This lid closes the service opening over a drone's power board and sits under the battery tray.

Measure from the opening's centre. The opening is a hexagon, 140 mm across flats at x = ±70, reaching y = ±77. Round it runs a soft foam band, 5 mm thick when free, out to x = ±76 and y = ±83, with round pads of 16 mm about (±70, 45).

Four M3 x 20 screws at (±70, 45) and (±70, -95) pass the tray (1.5 mm), a 3.5 mm spacer, the lid, another 3.5 mm spacer and the deck (1.5 mm). They need at least 6 mm of thread in the pillars below. The spacers are 8 mm across. Battery sockets start at y = 94.

The foam must stay squeezed by a quarter everywhere, in rain and rinse water. We build 200 a year.

Flatness under the foam's push decides this part. The screws are 140 mm apart, and the foam has to keep a squeeze of 25%, which means a gap of 3.75 mm at most. The spacers set 3.5 mm, so the lid may bow by 0.25 mm. I take 2 mm sheet and expect a bow of about 0.2 mm, to be measured on the first one.

With 2 mm of lid, the stack above the pillars is 12 mm, and the screws still have 8 mm of thread.

The outline is a plain rectangle of 156 x 188 mm with 6 mm corners, shifted 8 mm forward to take in the front screws. It covers the foam and its pads, and ends 8 mm short of the sockets. Laser cutting gives the outline and the four 3.4 mm holes in one go, with no bends. 5052 resists the wet, and anodising helps it.

CAD program (build123d, mm):

```python
"""Hatch lid."""

from build123d import *

CLEAR = {3: 3.4, 4: 4.5}
DECK_CORNER = 6
TRAY_Y = -25
TRAY_SCREW = 70
HATCH_T = 2
HATCH_W = 156
HATCH_L = 188
HATCH_Y = -8


def grid(width, length):
    return [(i * width / 2, j * length / 2) for i in (1, -1) for j in (1, -1)]


TRAY_SCREWS = [(x, TRAY_Y + y) for x, y in grid(2 * TRAY_SCREW, 2 * TRAY_SCREW)]

with BuildPart() as lid:
    with BuildSketch():
        with Locations((0, HATCH_Y)):
            RectangleRounded(HATCH_W, HATCH_L, DECK_CORNER)
        with Locations(TRAY_SCREWS):
            Circle(CLEAR[3] / 2, mode=Mode.SUBTRACT)
    extrude(amount=HATCH_T)

result = lid.part
```
